- Thumb release of a twist-lock connector: pushed forward 5 mm, it drives the other half's lock pin out flush with our front face; a spring returns it.
- Datum: front face centre; Z back, Y up.
- Pocket: 15.5 wide, floor Y18.5, Z4–31.2. Front wall Z0–4, top at radius 24.25; two rear stops at Z21, X±3.5–8.5, up to Y22.1. Behind the pocket, a flat at Y22.1.
- Lock hole: 3.2 square at Y19.4, through the front wall. The pin enters 4 mm. Behind the wall the hole runs on as a channel in the pocket floor, 3.2 wide, down to Y17.8, Z4–12.25.
- Two fixed steel guide pins, Ø1.5 to 1.7, at X±5.7, Y20.6, bare over Z4–21.
- Spring: Ø3.5, at Y20.4. Its front end rests on a fixed post, 2 wide, Z12.5–14.5; 13.5 long at rest; 1.4 to 3.2 N.
- Must stay on when knocked, yet be replaceable with the pins in place.
- Room above: radius 32.5.
- Gloves, rain, grit. 20,000 a year.

It slides on steel and has to snap, so I mould it in acetal. The pad is 15 mm wide, with 0.25 mm of play a side. Six ridges and a raised end with 15 studs give a wet glove hold.

A 2.7 mm square finger rests at Z4.6, clear of the lock pin. A block behind it meets the front wall after 5 mm, with the finger 0.4 mm past the face. The rear lugs meet the stops at Z21 on return.

The spring lies in a cage 4 mm wide with 1.2 mm walls, slotted for the post, so it cannot buckle sideways.

Four lugs run on the pins in Ø2 holes that open downward through 1.3 mm throats. Each outer leg hooks 0.3 mm under its pin, so the slider stays on but can be prised off. A slot above the hole frees the leg, and a 12° taper gives it room to swing. I estimate up to 5.8% strain there, close to acetal's limit.

The model, in CadQuery:

```python
"""Slider."""

import cadquery as cq
from math import radians, sqrt, tan

DRAFT = 1  # degrees, on short faces
CORE_DRAFT = 0.6  # degrees, on long cores
PLAY = 0.25  # beside moulded faces that slide
COLLAR_D = 48.5
POCKET_FLOOR = 18.5
POCKET_FRONT = 4
TRACK_Y = 22.1  # the pad's tail rides over this flat
POST_W = 2
POST_Z = 12.5
POST_L = 2
BEARER_Z = 21
LOCK_W, LOCK_Y = 3.2, 19.4  # square hole for the other half's lock pin
STROKE = 5
PAD_W, PAD_FRONT, PAD_BACK, PAD_R = 15, 5, 32.5, 25
RIDGES, RIDGE_PITCH, RIDGE_H, RIDGE_FALL = 6, 3, 0.35, 0.1  # they fall toward the crest, as a hollow for the thumb
CREST_R, CREST_BACK = 26, 13  # the raised, studded end
STUD_D, STUD_H, STUD_PITCH, STUD_ROWS, STUDS_ACROSS = 1.7, 0.65, 2.4, (6.9, 9.1, 11.3), 5
LUG_L, SKIRT_T = 2.5, 1.2
RELEASE_PAST, RELEASE_CHAMFER = 0.4, 0.5  # the finger drives the other half's lock pin this far clear of the face
ROD_X = 5.7
ROD_Y = 20.6
ROD_HOLE = 2  # in the slider; clears the pin's free 1.7
THROAT_W, THROAT_X = 1.3, 5.5  # the holes open downward: their outer legs snap under the pins, and a screwdriver prises them off
LEG_SLOT, LEG_ROOT = 1, 22  # a slot above each hole frees the leg up to its root
LEG_TAPER = 12  # degrees; leaves the legs room to swing out inside the pocket
SPRING_D = 3.5
SPRING_L = 13.5
SPRING_Z = POST_Z + POST_L
SPRING_CAGED = SPRING_L + 0.3  # between its shoulders in the slider, before that is fitted


def drafted(length, angle=CORE_DRAFT):
    return length * tan(radians(angle))


def keyhole():
    """Section of the slider's hole round a guide pin, with a throat that flares downward and a slot beside its outer leg."""
    return (
        cq.Sketch()
        .push([(ROD_X, ROD_Y)])
        .circle(ROD_HOLE / 2)
        .push([(ROD_X + (ROD_HOLE - LEG_SLOT) / 2, (LEG_ROOT + ROD_Y - LEG_SLOT / 2) / 2)])
        .slot(LEG_ROOT - ROD_Y - LEG_SLOT / 2, LEG_SLOT, 90)
        .push([(THROAT_X, ROD_Y - ROD_HOLE / 4)])
        .rect(THROAT_W, ROD_HOLE / 2)
        .push([(THROAT_X, ROD_Y - ROD_HOLE / 2 - 0.5)])
        .trapezoid(THROAT_W + 2 * tan(radians(25)), 1, 90 - 25)
        .reset()
        .clean()
    )


under, foot, block = TRACK_Y + PLAY, POCKET_FLOOR + PLAY, POCKET_FRONT + STROKE
finger, room, seat = LOCK_W - 2 * PLAY, SPRING_D + 2 * PLAY, SPRING_Z + SPRING_L
tops = [(PAD_R - k * RIDGE_FALL, PAD_BACK - (k + 1) * RIDGE_PITCH) for k in reversed(range(RIDGES))]
ridges = [corner for r, z in tops for corner in ((r - RIDGE_H, z), (r, z + 0.6), (r, z + RIDGE_PITCH - 0.6))]

pad = (
    cq.Workplane("XZ")
    .polyline([
        (COLLAR_D / 2 + 2 * PLAY, PAD_FRONT), (CREST_R, PAD_FRONT),
        (CREST_R, CREST_BACK), *ridges, (PAD_R - RIDGE_H, PAD_BACK), (foot, PAD_BACK), (foot, block), (COLLAR_D / 2 + PLAY, block)])
    .close()
    .revolve(360, (0, 0, 0), (0, 1, 0))
    .edges(cq.selectors.RadiusNthSelector(-1))
    .fillet(0.6)
)
outline = cq.Sketch().rect(PAD_BACK - PAD_FRONT, PAD_W).vertices().fillet(1).reset()
pad = pad.intersect(
    cq.Workplane("ZX", origin=(0, under, (PAD_FRONT + PAD_BACK) / 2))
    .placeSketch(outline)
    .extrude(5, taper=DRAFT)
)

# lugs on the guide pins, and a cage round the spring
lugs = (
    cq.Workplane("XZ", origin=(0, under, 0))
    .pushPoints([(0, block + LUG_L / 2), (0, BEARER_Z - LUG_L / 2)])
    .rect(PAD_W, LUG_L)
    .extrude(under - foot, taper=CORE_DRAFT)
)
cage = (
    cq.Workplane("XZ", origin=(0, under, (block + seat + LUG_L) / 2))
    .rect(room + 2 * SKIRT_T, seat + LUG_L - block)
    .extrude(under - foot, taper=CORE_DRAFT)
)
flare = 2 * drafted(under - foot)  # the cage opens toward its foot
spring_room = (
    cq.Workplane("ZX", origin=(0, foot, seat - SPRING_CAGED / 2))
    .rect(SPRING_CAGED + flare, room + flare)
    .extrude(under - foot, taper=CORE_DRAFT)
)
post_room = (
    cq.Workplane("ZX", origin=(0, foot, (seat + block + LUG_L) / 2))
    .rect(seat - block - LUG_L + flare, POST_W + 2 * PLAY + flare)
    .extrude(under - foot, taper=CORE_DRAFT)
)
slider = pad.union(lugs.union(cage).cut(spring_room).cut(post_room))

# release finger
release = (
    cq.Workplane(cq.Plane((0, LOCK_Y, block + 1), (1, 0, 0), (0, 0, -1)))
    .rect(finger, finger)
    .extrude(POCKET_FRONT + RELEASE_PAST + 1, taper=CORE_DRAFT)
    .faces("<Z")
    .edges()
    .chamfer(RELEASE_CHAMFER)
)
slider = slider.union(release)

holes = cq.Workplane("XY").placeSketch(keyhole()).extrude(PAD_BACK)
slider = slider.cut(holes).cut(holes.mirror("YZ"))

# taper of the legs
legs = (
    cq.Workplane("XY")
    .polyline([(PAD_W / 2, ROD_Y), (PAD_W / 2 - drafted(ROD_Y - POCKET_FLOOR, LEG_TAPER), POCKET_FLOOR), (PAD_W / 2, POCKET_FLOOR)])
    .close()
    .extrude(PAD_BACK)
)
slider = slider.cut(legs).cut(legs.mirror("YZ"))

sunk = CREST_R + STUD_H - STUD_D / 2
across = [STUD_PITCH * (k - (STUDS_ACROSS - 1) / 2) for k in range(STUDS_ACROSS)]
studs = (
    cq.Workplane("XY")
    .pushPoints([(x, sqrt(sunk**2 - x**2), z) for x in across for z in STUD_ROWS])
    .sphere(STUD_D / 2)
)
slider = slider.union(studs)

result = slider
```
